- Earthed outer tube of a 3,350 W heating element, clamped between two aluminium plates, which are then brazed together and run at 400 °C.
- Datum: plate centre, element mid-plane, x axis through both legs.
- Legs: upright at x = ±6.5, ending 262 above the plane, through 9 mm holes.
- Inside: a 4.3 mm heating coil at 208 V in packed powder, at least 1 mm thick all round.
- Coil joints: the first 23 mm after each leg's bend is unheated. Keep 36 mm straight there.
- Bed in the plate: 8.4 wide, and follows the tube's route.
- Keep clear: three 8 mm holes at radius 95, at 80°, 200° and 320°, with 6 mm of metal round each; two 3.2 mm wells at y = ±7.5.
- Heat a 300 mm wafer evenly, below 7 W/cm² on the tube.
- 200 a year.

The tube must stand brazing heat, bend tightly and press into its bed, so it is annealed 304, rolled down on its filling to 8.5 mm with a 0.5 mm wall. That is 0.1 mm over the bed, and the 7.5 mm bore leaves 1.6 mm of powder round the coil.

One ring at 152 mm radius would load the surface with 13 W/cm². I run two, at 110 and 152 mm, fed by a hairpin on each side of the centre. The heated length is 2.02 m and the load 3,350 / (π x 0.85 x 202) = 6.2 W/cm². The inner ring passes the 8 mm holes with at least 6.8 mm between hole and bed.

The tightest bends have a 16 mm radius, about two diameters. Straights of 16 mm beside the bends that join the rings give the bender something to clamp. The 36 mm straight after each leg keeps the coil joints out of any bend.

The part in OpenSCAD (millimetres):

```openscad
// Element sheath. Origin and way up are the brief's, but all is turned by TWIST about z:
// the line through both legs, the brief's x axis, lies at -20 degrees here.

$fn = 96;
RING_FN = 192;  // facets of a full turn of the wide rings
TUBE_FN = 64;  // facets round the tube

SHEATH_D = 8.5;  // as rolled down: a press fit in its bed, which cools and earths it
SHEATH_WALL = 0.5;
BEND_R = 16;
CLAMP_L = 16;  // straight beside each tight bend
SHEATH_BORE = SHEATH_D - 2 * SHEATH_WALL;
// at 400 C the face is even within 4 K under a wafer, and 5 K bare
INNER_R = 110;
OUTER_R = 152;
RING_GAP = 30;
LEG_HEADING = 75;
LEG_X = 6.5;
LEG_H = 262;
TWIST = -20;
PIN_LAP = 10;
LAP_CLEAR = 13;  // straight each side of the welded lap of pin and coil, which must not be bent
PIN_FOOT = LAP_CLEAR + PIN_LAP;
FOOT_L = PIN_FOOT + LAP_CLEAR;

// Directions at a heading in plan and a pitch above it.
function ahead(heading) = [cos(heading), sin(heading), 0];
function left(heading) = [-sin(heading), cos(heading), 0];
function over(heading, pitch) = [0, 0, cos(pitch)] - sin(pitch) * ahead(heading);

function reversed(list) = [for (i = [len(list) - 1 : -1 : 0]) list[i]];

// The root of a leg, and the heading of its foot.
function leg_root(side) = side * LEG_X * ahead(TWIST);
function leg_way(side) = TWIST + 90 - side * (90 - LEG_HEADING);

// A bend between a ring and a line that crosses it: how far out along the line it lies,
// and the angle that it takes from the ring.
function corner(reach, offset) =
    let (centre = sqrt(reach^2 + CLAMP_L^2))
    [sqrt(centre^2 - offset^2), asin(offset / centre) + atan(CLAMP_L / reach)];

// From leg bend to leg bend: a hairpin each side of the plate's centre, then two rings.
// Straights are [length, 0], bends [radius, degrees to the left].
function element_run() =
    let (
        clamp = [CLAMP_L, 0],
        turn_r = (OUTER_R - INNER_R) / 2,
        inner = corner(INNER_R - BEND_R, LEG_X * sin(LEG_HEADING) + 3 * BEND_R),
        far = inner[0],
        onto_inner = inner[1],
        off_inner = corner(INNER_R + turn_r, RING_GAP / 2 + turn_r)[1],
        half = [
            [FOOT_L, 0],
            [BEND_R, -180],
            [FOOT_L + BEND_R + LEG_X * cos(LEG_HEADING) + far, 0],
            [BEND_R, 90 + onto_inner],
            clamp,
            [INNER_R, 270 - LEG_HEADING - onto_inner - off_inner],
            clamp,
            [turn_r, -180],
            clamp
        ]
    )
    concat(half, [[OUTER_R, 2 * off_inner - 360]], reversed(half));

// The centre line is a list of stations: [point, heading, pitch].

// The stations of one bend, after its start.
function bend(radius, angle, at, heading) =
    let (
        side = sign(angle),
        centre = at + side * radius * left(heading),
        steps = ceil(abs(angle) / 360 * (radius > 100 ? RING_FN : $fn))
    )
    [for (k = [1 : steps])
        let (turned = heading + angle * k / steps)
        [centre - side * radius * left(turned), turned, 0]];

// The stations of a run, each straight or bend set on the end of the one before.
function course(run, at, heading, i = 0) =
    i == len(run) ? [] :
    let (
        size = run[i][0],
        angle = run[i][1],
        part = angle == 0
            ? [[at + size * ahead(heading), heading, 0]]
            : bend(size, angle, at, heading),
        end = part[len(part) - 1]
    )
    concat(part, course(run, end[0], end[1], i + 1));

// The centre line of the rings.
function element_plan() =
    let (
        way = leg_way(1),
        at = leg_root(1) + BEND_R * ahead(way)
    )
    concat([[at, way, 0]], course(element_run(), at, way));

// The centre line of a leg, down from that height and round its bend, short of the foot.
function leg_line(side, height) =
    let (
        way = leg_way(side),
        root = leg_root(side),
        centre = root + BEND_R * (ahead(way) + [0, 0, 1]),
        steps = ceil($fn / 4)
    )
    concat(
        [[root + [0, 0, height], way, -90]],
        [for (k = [0 : steps - 1])
            let (pitch = -90 + 90 * k / steps)
            [centre - BEND_R * over(way, pitch), way, pitch]]
    );

// The centre line of the whole element, with legs of that height.
function element_path(height) =
    concat(
        leg_line(1, height),
        element_plan(),
        [for (s = reversed(leg_line(-1, height))) [s[0], s[1] + 180, -s[2]]]
    );

// The circle of points square to the centre line at a station.
function section(station, r) =
    [for (j = [0 : TUBE_FN - 1])
        let (a = 360 * j / TUBE_FN)
        station[0] + r * (cos(a) * left(station[1]) + sin(a) * over(station[1], station[2]))];

// A tube along a centre line: its skin runs out along the outside and back through the bore.
module tube(path, outside, inside) {
    sections = concat(
        [for (s = path) section(s, outside / 2)],
        [for (s = reversed(path)) section(s, inside / 2)]
    );
    count = len(sections);
    points = [for (s = sections) for (p = s) p];
    faces = [
        for (i = [0 : count - 1])
            for (j = [0 : TUBE_FN - 1])
                let (
                    here = i * TUBE_FN,
                    next = ((i + 1) % count) * TUBE_FN,
                    k = (j + 1) % TUBE_FN
                )
                for (face = [[here + j, next + j, next + k], [here + j, next + k, here + k]])
                    face
    ];
    polyhedron(points = points, faces = faces, convexity = 10);
}

tube(element_path(LEG_H), SHEATH_D, SHEATH_BORE);
```
